The left wall of a wooden toy truck's cargo box is yours. Positions count from its outer face, its lower edge and the box's front.

- Floor: 9 mm thick, level with the lower edge, its side 4 mm inside the outer face. It runs back to the open rear end, at 292 mm.
- Front wall: 9 mm thick, level with the box's front, its edge also 4 mm inside the outer face.
- Roof: rests on top at 158 mm. A 3 mm step on its underside drops into the box, 9.4 mm inside the outer face.
- Tail flap: shuts against the rear end.

Seen from the side, the edges of floor and front wall must not show. The wall carries up to 100 N from the roof and must stay flat and keep its height between 30 and 65% humidity. 250 trucks a year, one of these in each.

A solid board 158 mm high would grow and shrink by nearly 3 mm with the seasons and break its joint with the front wall. Plywood keeps its height, so the wall is a 292 x 158 mm plywood panel.

The roof's step allows 9.4 mm at most, and 9 mm stock fits with 0.4 mm to spare. A 6 mm panel would leave only a 2 mm shoulder behind the 4 mm lip, which is little for glue. At 9 mm the shoulder is 5 mm.

Two rebates, each 9 mm wide and 5 mm deep, run along the lower and the front edge. They locate floor and front wall while the glue sets, and the 4 mm lip covers both from outside. The upper and rear edges stay plain, for the roof to lie on and the flap to stop against. Strength is no issue: 100 N on a panel this long hardly loads it.

Everything is routed from the inner face in one set-up, then painted with the glue faces masked.

The part in FreeCAD (millimetres):

```python
"""Box side left."""

import FreeCAD as App
import Part
from FreeCAD import Vector

BOX_L = 292
WALL_H = 158
WALL_T = 9
LIP = 4  # what the rebates leave of a wall

side = (
    Part.makeBox(BOX_L, LIP, WALL_H, Vector(-BOX_L, -LIP, 0))
    .fuse(
        Part.makeBox(BOX_L - WALL_T, WALL_T, WALL_H - WALL_T, Vector(-BOX_L, -WALL_T, WALL_T))
    )
    .removeSplitter()
)

result = side
Part.show(result)
```
